In a lunch carrier's frame, one upright carries a pin that hooks the handle's leg and serves as the pivot of a latch. Start from the upright's inner face. Outwards come the upright, 1.2 mm thick with a 5.1 mm hole; the latch, 0.8 mm with a 5.2 mm hole; a wave washer of 5.3 mm bore that needs 0.8 mm; and a washer, 0.8 mm thick, of 3.7 mm bore. Inwards lies the leg, 1.2 mm thick, with a 9.5 mm eye centred 0.45 mm above the pin. The pin swings in on an arc, so its nose meets the eye about 2 mm high. The leg lifts it with 30 N, and must stay hooked until the uprights are 10 mm apart. The latch must keep turning freely. Wet, salty and washed daily; 100,000 a year.

One stepped pin can be hook, pivot and rivet. I have it cold headed from stainless 304 wire, so the diameters only fall from the thick end to the tail.

The hook end is 6.5 mm across and 16 mm long. It stands 14.8 mm through the leg, more than the 10 mm asked. A 1.2 mm chamfer on the nose helps it into the eye when it arrives high. Its shoulder is welded to the upright's inner face.

The journal is 5 mm across and 2.8 mm long, exactly the upright, the latch and the wave washer's space. Even with the 30 N at the very nose, it sees 30 x 16 = 480 N·mm, or 39 MPa.

The tail is 3.5 mm and is peened over the washer into a head 4.8 mm across. The washer stops on the journal's end, so the peening can't squeeze the latch tight.

The model, in OpenSCAD:

```openscad
// Lock pin. The shoulder is welded to the lock strap, the latch turns on the journal, and the tail is peened over the washer.

$fn = 96;

STRAP_T = 1.2;
PIN_D = 6.5;
PIN_L = 16;
PIN_LEAD = 1.2;
JOURNAL_D = 5;
TAIL_D = 3.5;
HEAD_D = 4.8;
HEAD_H = 1.5;
HEAD_EDGE = 0.5;
WASHER_T = 0.8;
WAVE_GAP = 0.8;
LATCH_T = 0.8;
JOURNAL_L = STRAP_T + LATCH_T + WAVE_GAP;

grip = JOURNAL_L + WASHER_T;
half = [
    [0, -PIN_L],
    [PIN_D / 2 - PIN_LEAD, -PIN_L],
    [PIN_D / 2, -PIN_L + PIN_LEAD],
    [PIN_D / 2, 0],
    [JOURNAL_D / 2, 0],
    [JOURNAL_D / 2, JOURNAL_L],
    [TAIL_D / 2, JOURNAL_L],
    [TAIL_D / 2, grip],
    [HEAD_D / 2, grip],
    for (a = [0 : 7.5 : 90])
        [HEAD_D / 2 - HEAD_EDGE + HEAD_EDGE * cos(a),
         grip + HEAD_H - HEAD_EDGE + HEAD_EDGE * sin(a)],
    [0, grip + HEAD_H],
];

module pin() {
    rotate_extrude()
        polygon(half);
}

pin();
```
